When a palletizing robot stretches out, the tail of its forearm closes on the rear wall of its lower arm. This part covers the wall and the fork's edge there, so that a stray touch meets something softer than painted metal; a separate buffer does the stopping. Count from 100 mm short of the elbow's axis, with the elbow toward plus. A milled recess, 44 mm wide with 7 mm corners, starts at -54 mm and runs out into the elbow's fork at +18. Two M5 threads, 12 mm deep, lie at -28 and +6 mm. With the buffer squeezed by 8 mm, the tail stands about 14 mm above the recess's floor at the minus end and opens at 6° toward the elbow, and the forearm's hub comes to +52 mm. Dust and oily hands reach it. One goes on each of 300 robots a year.

The gap above the recess is a wedge, so the cover is one too: 8 mm thick at one end and 19 at the other over 104 mm, a slope of 6°. Its face thus runs parallel to the closed tail, about 6 mm below it.

Acetal is tough and slippery, does not mind oil and is softer than the castings. At 300 a year a mould would not pay, so I mill it from black plate and face the slope last. It is 40 mm wide with 5 mm corners, which leaves 2 mm to the recess on three sides. Toward the elbow it overhangs the fork, 15 mm thick or more, and ends where the forearm's hub just reaches it.

Two counterbores go down to 4 mm above the underside. An M5 head is 5 mm high, so even at the thinner place, where the wedge is 10.5 mm thick, it lies 1.5 mm below the surface.

CAD program (CadQuery, mm):

```python
"""Arm guard."""

import cadquery as cq

CLEAR = {3: 3.4, 4: 4.5, 5: 5.5, 6: 6.6, 8: 9, 10: 11, 12: 13.5}
SINK = {4: 8, 5: 10, 6: 11, 8: 14.5, 10: 17.5, 12: 20}
GUARD = (104, 40, 8, 19)
GUARD_SCREWS = (-28, 6)
GUARD_R = 5
GUARD_FLOOR = 4

length, width, thin, thick = GUARD
guard = (
    cq.Workplane("XZ")
    .polyline([(-length / 2, 0), (length / 2, 0), (length / 2, thick), (-length / 2, thin)])
    .close()
    .extrude(width / 2, both=True)
    .edges("|Z")
    .fillet(GUARD_R)
    .copyWorkplane(cq.Workplane("XY", origin=(0, 0, thick)))
    .pushPoints([(x, 0) for x in GUARD_SCREWS])
    .cboreHole(CLEAR[5], SINK[5], thick - GUARD_FLOOR)
)

result = guard
```
